A lab vacuum pump breathes out through a cap on its oil filler. This is the cap's lower piece: it screws into the port and holds the mist filter.
- Port: G3/4 internal thread (26.44 x 1.814), about 6 mm long, with a flat seat of 30 diameter around it.
- An O-ring, 26 x 1.5, lies between that seat and this part.
- The filter is a knitted steel pad, 21.4 diameter and 25 long. It drops in from above; the oil it catches must run back into the pump.
- A hood of the same plastic is welded on top, so this part must offer it a flat ring.
- Screwed in and out by hand at every oil change.
- Oil mist at up to 80 °C, no pressure.
- Keep the cap low. We need 4,000 a year.

Polypropylene stands mineral oil, is cheap to mould and welds well to a hood of the same material, so the stem is one PP moulding with its thread moulded on.

To keep the cap low I sink the filter into the threaded end. The thread is 8 mm long and ends in a ledge 1.5 thick, so 6.5 mm of the pad sits below the shoulder and the stem needs to rise only 19 above it. The ledge has a 17 mm opening: it carries the pad's edge and lets the oil drip back.

The bore is 21.5 at the ledge and 22.5 at the mouth. It only ever narrows downward, so one plain core draws out of the top. The shoulder is 29 across. Stretched over the 26.44 thread, the O-ring is about 29.4 outside, so the shoulder covers its middle, at about 27.9, where it seals, but not its outer edge; at a gap of 1.2 the ring is squeezed by 20%. From there the outside tapers to 27.3, leaving a rim 2.4 wide for the weld.

CAD program (CadQuery, mm):

```python
"""Cap stem. G3/4 below its shoulder; the mist filter stands on the ledge at the bottom of the threaded end and drains back through it."""

import cadquery as cq

FILLER_THREAD = 26.44
STEM_D = 27.5
STEM_FOOT = 29
STEM_H = 19
STEM_BORE = 22.5
STEM_SCREW = 8
STEM_LEDGE = 17
LEDGE_T = 1.5


def turned(profile):
    """A solid of revolution about Z through (r, z) points."""
    return cq.Workplane("XZ").polyline(profile).close().revolve(360, (0, 0, 0), (0, 1, 0))


ledge = LEDGE_T - STEM_SCREW

result = turned([(STEM_LEDGE / 2, -STEM_SCREW), (FILLER_THREAD / 2, -STEM_SCREW), (FILLER_THREAD / 2, 0), (STEM_FOOT / 2, 0),
               (STEM_D / 2 - 0.1, STEM_H), (STEM_BORE / 2, STEM_H), (STEM_BORE / 2 - 0.5, ledge), (STEM_LEDGE / 2 + 0.1, ledge)])
```
